This is the left end of a mower's electrical box. It closes the end of a folded tray and carries a cooling fan on its inside.

Datum: the box's lower front corner. The tray has a front wall 182.5 mm high, a floor 159.5 mm deep and a 32 mm lip at the rear; the bend between front wall and floor has an outside radius of 3 mm. The lid is 1.5 mm thick. Its outer face runs level at 187 mm from the front to 88 mm back, slopes to 117 mm high at 161 mm back, then drops straight down. It must shut over your part.

The fan is 92 mm square, with screws on an 82.5 mm square, its centre 82 mm back and 83 mm up. Air must pass, fingers must not. Rain and washing come from outside, under a lapping edge on the lid. Quantity: 600 yearly.

A flat plate is enough, since the tray stiffens its front and lower edges once they are welded. I cut it by laser from 1.52 mm DC01 sheet.

The outline follows the lid's, 1.52 mm further in at the level edge, which is the lid's seat, and 2.02 mm at the sloping and rear edges. Set in by just the lid's thickness, 1.52 mm, these two would leave no gap for the powder, about 0.1 mm on each face, or for an error in the lid's bends, and the lid could bind. The tray's lip touches the lid on the same line as the rear edge would then, so I ask the tray's designer to move it 0.5 mm further in too, which makes the floor 159 mm deep. The lower corners are rounded to 3 mm to match the tray's bend.

The vent is cut straight into the plate, which saves a separate grille. Three rings of curved slots, at radii of 14, 26 and 37 mm, are interrupted by three spokes. The outer slots are 5.5 mm wide and the inner ones 8.5 mm, too narrow for the standard 12 mm test finger. The two outer rings open about 20 cm² in front of the blades.

The slots alone wouldn't keep water out: the lid's edge laps less than 10 mm of the wall, far above them, so rain and a hose would reach the fan and the electrics. A sheet hood therefore stands over them outside, closed above and at the sides, and open below. It is a rolled strip with a flat front, of the wall's own sheet, and is welded to the wall all along the strip. Held by the fan's screws instead, it would let water that runs down the wall seep behind its roof, onto the slots. The roof is rounded closely over the slots, 41 mm from the fan's centre, which leaves the upper screws free. The sides lean in by 15° to pass the lower screws, 3 mm clear of their heads, and end with the front 45 mm below the fan's centre, 5 mm past the slots. There the hood is 61 mm wide and 34 mm deep inside, so its mouth opens 21 cm², no less than the two outer rings. A hose aimed up into the mouth would still wet the fan, and the mower's manual must warn of that.

Four 5.5 mm holes on the 82.5 mm square take the fan's screws from outside. The wall is powder-coated with the box after welding. Powder reaches the inside of the hood poorly, so it is sprayed there first, from below and through the slots.

The part in build123d (millimetres):

```python
"""Left end wall, drawn lying flat: x runs back and y up from the box's lower front corner; z = 0 is the middle of the sheet, and +z points out of the box."""

import math
from build123d import *

SKIN, SKIN_R = 1.52, 1.52
M5_HOLE = 5.5
PIN_HOLE = 10.3
BOX_FRONT = 310
BOX_REAR = 471
BOX_BOTTOM = 270
BOX_TOP = 457
SLOPE_Y = 398
SLOPE_Z = 387
VENT_Y = 392
VENT_Z = 353
FAN_SCREWS = 82.5
VENT_RINGS = [(14, 8.5), (26, 5.5), (37, 5.5)]  # radius and width
VENT_HOOD_R, VENT_HOOD_LEAN, VENT_HOOD_FOOT, VENT_HOOD_DEPTH = 41, 15, 45, 34  # inside; its foot is so far below the fan's centre
LID_GAP = 0.5  # for the powder and the lid's bends
AERIAL_Y = 338
AERIAL_Z = 427
Z = Vector(0, 0, 1)
CUT = Mode.SUBTRACT


def beside(points, gap, closed=False):
    """The corners of a line that runs gap to the left of the given one."""
    corners, out = [Vector(p) for p in points], []
    for k, p in enumerate(corners):
        legs = [p - corners[k - 1]] * (closed or k > 0) + [corners[(k + 1) % len(corners)] - p] * (closed or k < len(corners) - 1)
        a, b = [Z.cross(leg.normalized()) for leg in (legs[0], legs[-1])]
        out.append(tuple(p + (a + b) * (gap / (1 + a.dot(b))))[:2])
    return out


def outline(points):
    """A polygon; a third number rounds that corner."""
    flat = [p[:2] for p in points]
    turning = sum(a[0] * b[1] - a[1] * b[0] for a, b in zip(flat, flat[1:] + flat[:1]))
    with BuildSketch() as shape:
        Polygon(*(flat if turning > 0 else flat[::-1]), align=None)
        for p in points:
            if len(p) > 2:
                fillet(shape.vertices().sort_by_distance((*p[:2], 0))[0], p[2])
    return shape.sketch


def hood_plan(r):
    """The vent hood's outline about the fan's centre: a round roof, and sides that lean in past the fan's lower screws."""
    lean = math.radians(VENT_HOOD_LEAN)
    x, y = r * math.cos(lean), -r * math.sin(lean)
    foot = (r - VENT_HOOD_FOOT * math.sin(lean)) / math.cos(lean)
    with BuildSketch() as plan:
        Circle(r)
        add(outline([(x, y), (-x, y), (-foot, -VENT_HOOD_FOOT), (foot, -VENT_HOOD_FOOT)]))
    return plan.sketch


BOX_LINE = [(y - BOX_FRONT, z - BOX_BOTTOM) for y, z in ((BOX_REAR, BOX_BOTTOM), (BOX_REAR, SLOPE_Z), (SLOPE_Y, BOX_TOP), (BOX_FRONT, BOX_TOP))]
aerial = False

rear, knee, corner, front = beside(BOX_LINE, SKIN + LID_GAP)
# The level edge has no gap, as the lid's seat
corner = (corner[0] - LID_GAP * (BOX_REAR - SLOPE_Y) / (BOX_TOP - SLOPE_Z), corner[1] + LID_GAP)
front = (front[0], front[1] + LID_GAP)
with BuildPart() as wall:
    with BuildSketch():
        add(outline([(0, 0, SKIN + SKIN_R), (*rear, SKIN + SKIN_R), (*knee, 6), (*corner, 6), front]))
        with Locations((VENT_Y - BOX_FRONT, VENT_Z - BOX_BOTTOM)):
            for r, slot in VENT_RINGS:
                gap = math.degrees((slot + 4) / r)
                for spoke in (90, 210, 330):
                    SlotArc(Edge.make_circle(r, start_angle=spoke + gap / 2, end_angle=spoke + 120 - gap / 2), slot, mode=CUT)
            with GridLocations(FAN_SCREWS, FAN_SCREWS, 2, 2):
                Circle(M5_HOLE / 2, mode=CUT)
        if aerial:
            with Locations((AERIAL_Y - BOX_FRONT, AERIAL_Z - BOX_BOTTOM)):
                Circle(PIN_HOLE / 2, mode=CUT)
    extrude(amount=SKIN / 2, both=True)
    # The hood over the vent, welded to the outer face and open below
    vent = Pos(VENT_Y - BOX_FRONT, VENT_Z - BOX_BOTTOM, SKIN / 2)
    extrude(vent * hood_plan(VENT_HOOD_R + SKIN), VENT_HOOD_DEPTH + SKIN)
    extrude(vent * hood_plan(VENT_HOOD_R), VENT_HOOD_DEPTH, mode=CUT)

result = wall.part
```
